In a drone's leg retract, a small gear motor turns a lead screw that runs in a ball bearing. One part has to hold the motor in line and keep the bearing in its seat. Depths are from the housing's end face, inward.

- Housing: 16 mm bore; the bearing's outer ring starts 12.5 mm in. Two M2.5 threads, 11.5 mm either side of the axis.
- A deck plate lies 10 mm above the axis.
- Screw: 8 mm hub that starts 2.5 mm in, with a 12 mm clip against the bearing. An M2 set screw in the hub, 5.5 mm in, must be reached from below with the motor fitted, before the drive goes into the housing.
- Motor: 12 x 10 mm face, two M1.6 threads 9 mm apart, 4 mm boss.
- Thrust on the bearing: up to 180 N either way.
- 300 a year.

Bearing, motor and screw share one axis, so the carrier is turned, from 6061, and its sides are milled flat afterwards.

A spigot of 15.96 mm fits the bearing's own bore in the housing, which centres the motor. It reaches 12.5 mm in and holds the outer ring. Inside it is bored to 13.5 mm, so that the 12 mm clip turns freely.

The motor screws onto a 1.5 mm web from inside, and its boss passes through a 4.2 mm hole. A 4 mm hole in the spigot's underside lets the key reach the set screw.

The flange is 30 mm across and 2.5 mm thick. Two flats, 9.5 mm from the axis, keep it 0.5 mm clear of the deck. At 180 N each screw holds 90 N, 3.5 mm outside the spigot, and bends the flange with 16 MPa.

The part in FreeCAD (millimetres):

```python
"""Motor carrier. The gear motor seats on z = 0; the spigot reaches the bearing's outer ring.

The housing's end face is at z = 2.5, and +x points down. HOUSING_BACK and the names in _X are places along the screw, from the leg's pivot.
"""

import FreeCAD as App
import Part
from FreeCAD import Vector

CLEAR = {1.6: 1.8, 2.5: 2.7, 3: 3.4}
PLAY = 0.04  # comes off the spigot's diameter
HOUSING_BACK = -38
BEARING_D = 16
BEARING_W = 5
BEARING_X = -20.5
SET_SCREW_X = -32.5
KEY_HOLE_D = 4
CARRIER_D = 30
CARRIER_T = 2.5
CARRIER_WEB = 1.5
CARRIER_BORE = 13.5
CARRIER_HALF = 9.5
CARRIER_SCREW_Y = 11.5
N20_APART = 9
N20_BOSS = 4
N20_X = HOUSING_BACK - CARRIER_T


def half_section(points):
    corners = [Vector(x, 0, z) for x, z in points]
    return Part.Face(Part.makePolygon(corners + corners[:1]))


CARRIER_REACH = BEARING_X - BEARING_W - N20_X

r = (BEARING_D - PLAY) / 2
carrier = half_section([(N20_BOSS / 2 + 0.1, 0), (CARRIER_D / 2, 0), (CARRIER_D / 2, CARRIER_T), (r, CARRIER_T), (r, CARRIER_REACH - 0.3), (r - 0.3, CARRIER_REACH),
                        (CARRIER_BORE / 2, CARRIER_REACH), (CARRIER_BORE / 2, CARRIER_WEB), (N20_BOSS / 2 + 0.1, CARRIER_WEB)]).revolve(Vector(0, 0, 0), Vector(0, 0, 1), 360)
carrier = carrier.common(Part.makeBox(2 * CARRIER_HALF, 60, 60, Vector(-CARRIER_HALF, -30, -30)))

holes = []
for y in (CARRIER_SCREW_Y, -CARRIER_SCREW_Y):
    holes.append(Part.makeCylinder(CLEAR[2.5] / 2, CARRIER_T + 2, Vector(0, y, -1)))
for y in (N20_APART / 2, -N20_APART / 2):
    holes.append(Part.makeCylinder(CLEAR[1.6] / 2, CARRIER_T + 2, Vector(0, y, -1)))
# the key reaches the set screw here
holes.append(Part.makeCylinder(KEY_HOLE_D / 2, BEARING_D, Vector(0, 0, SET_SCREW_X - N20_X), Vector(1, 0, 0)))
carrier = carrier.cut(holes)

result = carrier
Part.show(result)
```
